A research robot carries its users' own small electronics on its back, and a ball by which cameras follow it. This part holds both. Two are made a year.

Datum: midway between the two screw holes in the flat bracket underneath.
- Screw holes: 12 mm to the left and right, 6 mm deep, for 2.2 mm tapping screws with 4.2 mm heads.
- Moving leg parts rise above the bracket from 14 mm ahead of the datum.
- Contents: two boards of 25 x 25 mm, taped down, about 10 g each. They must not fall out when the robot climbs.
- Their leads may leave on any side.
- Camera ball: 12 mm across, on an M3 stud 4 mm long, on the robot's centre line and visible from above.
- The robot is short of lifting torque here, so keep the part light.

The brief asks for two boards, a ball between them and little weight. An open tray does it: 38 x 98 mm outside and 20 mm high, printed in PLA on its floor. The walls are 3 mm and the floor 2 mm.

Its front stands 6 mm ahead of the screws, 8 mm clear of the leg parts. Between each screw head and the end wall there are 32 mm, enough for a 25 mm board.

The ball's stud screws into a 7 mm boss in the middle. With the floor, the boss is 4.6 mm high, which takes the whole 4 mm stud.

Windows 10 mm high pass through all four walls, one in each end and two in each long side. They save weight and let leads out anywhere. Their sills are 7 mm up, so a board that slides loose meets a 5 mm lip. The windows need support while printing.

CAD program (CadQuery, mm):

```python
"""Tray. x points ahead and z up; the brief's datum lies at x = -29, y = 0, z = 0."""

import cadquery as cq

LEAD = 0.4  # lead-in chamfers
TAPPING_CLEAR = 2.5
STUD_PILOT = 2.4
TOP_HOLES = [(-29, y) for y in (-12, 12)]
TRAY_FRONT_X, TRAY_WALL, TRAY_FLOOR = -23, 3, 2
TRAY_L, TRAY_W, TRAY_H = 38, 98, 20
TRAY_SILL, TRAY_WINDOW_H = 7, 10
TRAY_X = TRAY_FRONT_X - TRAY_L / 2
MARKER_SEAT = 4.6
STANDING = (True, True, False)


def open_box(length, width, height, holes):
    """Floor and four walls, standing on z = 0 behind the moving leg parts."""
    x = TRAY_FRONT_X - length / 2
    pocket = (
        cq.Workplane("XY", origin=(x, 0, TRAY_FLOOR))
        .box(length - 2 * TRAY_WALL, width - 2 * TRAY_WALL, height, centered=STANDING)
        .edges("|Z")
        .fillet(1)
    )
    return (
        cq.Workplane("XY", origin=(x, 0, 0))
        .box(length, width, height, centered=STANDING)
        .edges("|Z")
        .fillet(3)
        .faces("<Z")
        .edges()
        .chamfer(LEAD)
        .cut(pocket)
        .copyWorkplane(cq.Workplane("XY", origin=(0, 0, TRAY_FLOOR)))
        .pushPoints(holes)
        .hole(TAPPING_CLEAR)
    )


def open_tray():
    middle = (TRAY_X, 0, TRAY_SILL + TRAY_WINDOW_H / 2)
    end_windows = (
        cq.Workplane("XY", origin=middle)
        .box(24, 2 * TRAY_W, TRAY_WINDOW_H)
        .edges("|Y")
        .fillet(2)
    )
    side_windows = (
        cq.Workplane("XY", origin=middle)
        .pushPoints([(0, -20), (0, 20)])
        .box(2 * TRAY_L, 30, TRAY_WINDOW_H)
        .edges("|X")
        .fillet(2)
    )
    return open_box(TRAY_L, TRAY_W, TRAY_H, TOP_HOLES).cut(end_windows).cut(side_windows)


boss = cq.Workplane("XY", origin=(TRAY_X, 0, 0)).circle(7 / 2).extrude(MARKER_SEAT)

result = (
    open_tray()
    .union(boss)
    .copyWorkplane(cq.Workplane("XY", origin=(TRAY_X, 0, MARKER_SEAT)))
    .cskHole(STUD_PILOT, STUD_PILOT + 2 * LEAD, 90)
)
```
